The frame of a picking robot has square steel posts under steel roof beams, all of tube with 3 mm walls. When the robot brakes, the frame tries to lean, and the corners between post and beam must stay square.

- The part sits in the right angle between a post's inner face and a beam's underside. Both tubes are 120 mm wide, with corners of 6 mm radius. The part stands 6 mm in from the frame's outer face, at the edge of the tubes' flats, beside a side wall.
- The post's end is welded to the beam all round, so a seam runs through that right angle.
- Corner moment: 500 N m, either way, many times a minute. The part must stand it alone.
- It must spread the load over at least 120 mm of each tube.
- Room: 200 mm along the beam and 250 mm down the post, so that belts can still enter.
- It is joined for good and coated with the frame. People reach past it, so no sharp points.
- 400 a year.

A flat plate on edge is the simplest stiff shape for a right-angled corner, and laser cutting needs no tool. It runs 190 mm along the beam and 185 mm down the post, inside the room given.

I take S235, 8 mm thick, which welds well to the tubes. The weakest section runs from the clipped inner corner square to the sloping edge and is 140 mm long. If one plate bears the whole moment, the stress there is 500,000 / (8 × 140² / 6) = 19 MPa either way, which the plate itself stands. The sloping edge is 236 mm long, only 30 times the thickness, so it will not buckle.

The plate does not run out to points. It ends 35 mm deep at the beam and 8 mm wide at the post, which gives the weld an end to turn around. Tumbling takes off the sharp edges.

The welds are weaker than the plate, so they set its length and number. On a single plate 135 mm along the beam, the moment would load the ends of the weld with 6 × 500,000 / 135² = 165 N/mm. The 3 mm wall takes a fillet of about 3 mm throat on each side of the plate, so the stress would be 165 / 6 = 27 MPa either way, a swing of 55 MPa. Under endless load such a weld may swing by only 26 MPa (EN 1993-1-9, category 36). A square inner corner would also land on the seam between post and beam, so it is clipped by 10 mm each way. Even a single plate that took all 200 mm of the room, with 190 mm of weld, would carry 6 × 500,000 / 190² = 83 N/mm, a swing of 28 MPa.

So each corner of the frame gets two equal plates, one beside each side wall. The shorter weld, 175 mm down the post, then carries 6 × 250,000 / 175² = 49 N/mm, a swing of 16 MPa, which it stands. That makes 800 plates a year instead of 400. I ask the frame's designer to add the second plate, 6 mm in from the tubes' other side; the 92 mm between the two lets the welding torch in.

The part in FreeCAD (millimetres):

```python
"""Gusset."""

import FreeCAD as App
import Part
from FreeCAD import Vector

GUSSET_WIDTH, GUSSET_HEIGHT, GUSSET_TOE, GUSSET_THICK = 190, 185, 8, 8  # two to each corner of the frame
GUSSET_CLIP = 10  # clears the seam between post and beam
CLEAT_HEIGHT = 35


def gusset_outline():
    points = [
        Vector(GUSSET_CLIP, 0, 0),
        Vector(GUSSET_WIDTH, 0, 0),
        Vector(GUSSET_WIDTH, CLEAT_HEIGHT, 0),
        Vector(GUSSET_TOE, GUSSET_HEIGHT, 0),
        Vector(0, GUSSET_HEIGHT, 0),
        Vector(0, GUSSET_CLIP, 0),
    ]
    return Part.Face(Part.makePolygon(points + points[:1]))


gusset = gusset_outline().extrude(Vector(0, 0, GUSSET_THICK))

result = gusset
Part.show(result)
```
